One of two equal jaws that squeeze a drone battery's release buttons and lift it. Datum: battery's middle, level with its top; x points from the battery to this jaw, which closes toward -x.

- Battery: 56 wide, 0.3 kg; buttons 18 below its top.
- Rubber pad, 66 x 12 x 4, on the jaw's inner face, which opens to x = 40 and closes by 10.
- In the rack, the next battery's button begins at x = 47, its top level with this one's. Pocket walls end 28 below the top.
- Steel rack, 30 x 5 x 6, to be bonded in: x -10 to 20, y 9 to 14, z 7.85 to 13.85. Sawing and printing scatter by 0.45 in length.
- Guide channel: y 8.65 to 20.35, z 7 to 14.85, up to x = 29.5.
- A closing spring, 5 across, pushes toward -x from x = 0, centred 23 out in y.
- Beside the channel there is room for a lug: x -14 to 0, y up to 25.85. At x = 0 the lug meets a ledge, from z = 13.7 up, which ends the jaw's opening.
- Force: 40 N at the pad, up to 100 N if the servo stalls. Indoors.
- 120 a year.

The gap to the next battery sets the thickness. The open jaw's inner face is at x = 40 and the neighbour's button at 47, so a 4 mm plate leaves 3 mm. It is 68 mm wide and hangs 25 mm down, 3 mm above the pocket walls. At 100 N and a 20 mm lever it sees about 11 MPa.

Above the batteries there is room, so the plate runs into a head 7 mm thick. From there an arm, 11 x 7.3 mm, enters the guide. At its mouth the pull bends the arm two ways, 30 + 10 = 40 MPa, not far below the 48 MPa or so at which PA12 breaks. Beside the rack only 6 mm of nylon is left, so the bonded steel must share the load there; arm and joint are to be tested at 100 N. Printing suits the L shape at this number.

Teeth in nylon would wear, hence the steel rack. Its seat is 30.5 mm long, 0.25 mm free at each end for the scatter, and glue fills the gap. A lug, 4 mm long and 5.5 mm wide, takes the spring and meets the ledge. The second jaw is the same piece turned round.

CAD program (CadQuery, mm):

```python
"""Jaw."""

import cadquery as cq

MODULE = 1
PINION_TEETH = 20
PINION_R = MODULE * PINION_TEETH / 2
RACK_Z = (7.2, 14.5)
RACK_BACK = 20
RACK_TAIL = -19
RACK_X = (-10, 20)
RACK_H = 5
RACK_END_GAP = 0.25  # at each end of the sawn rack in its printed seat; the epoxy fills it
JAW_X = 40
JAW_T = 4
JAW_W = 68
JAW_DROP = 25
JAW_HEAD = (7, 2)
LUG_X, LUG_W = (-4, 0), 5.5


def block(x0, x1, y0, y1, z0, z1):
    """A box from corner to corner."""
    return cq.Workplane("XY", origin=(x0, y0, z0)).box(x1 - x0, y1 - y0, z1 - z0, centered=False)


finger = (
    block(JAW_X, JAW_X + JAW_T, -JAW_W / 2, JAW_W / 2, -JAW_DROP, RACK_Z[0])
    .edges("|X and <Z")
    .fillet(2)
)

jaw = (
    block(RACK_TAIL, JAW_X + JAW_T, PINION_R - MODULE, RACK_BACK, *RACK_Z)
    .union(block(*LUG_X, RACK_BACK, RACK_BACK + LUG_W, *RACK_Z))
    .cut(block(RACK_X[0] - RACK_END_GAP, RACK_X[1] + RACK_END_GAP, 0, PINION_R - MODULE + RACK_H, *RACK_Z))  # the rack's seat
    .union(block(JAW_X, JAW_X + JAW_HEAD[0], -JAW_W / 2, JAW_W / 2, JAW_HEAD[1], RACK_Z[1]))
    .union(finger)
)

result = jaw
```
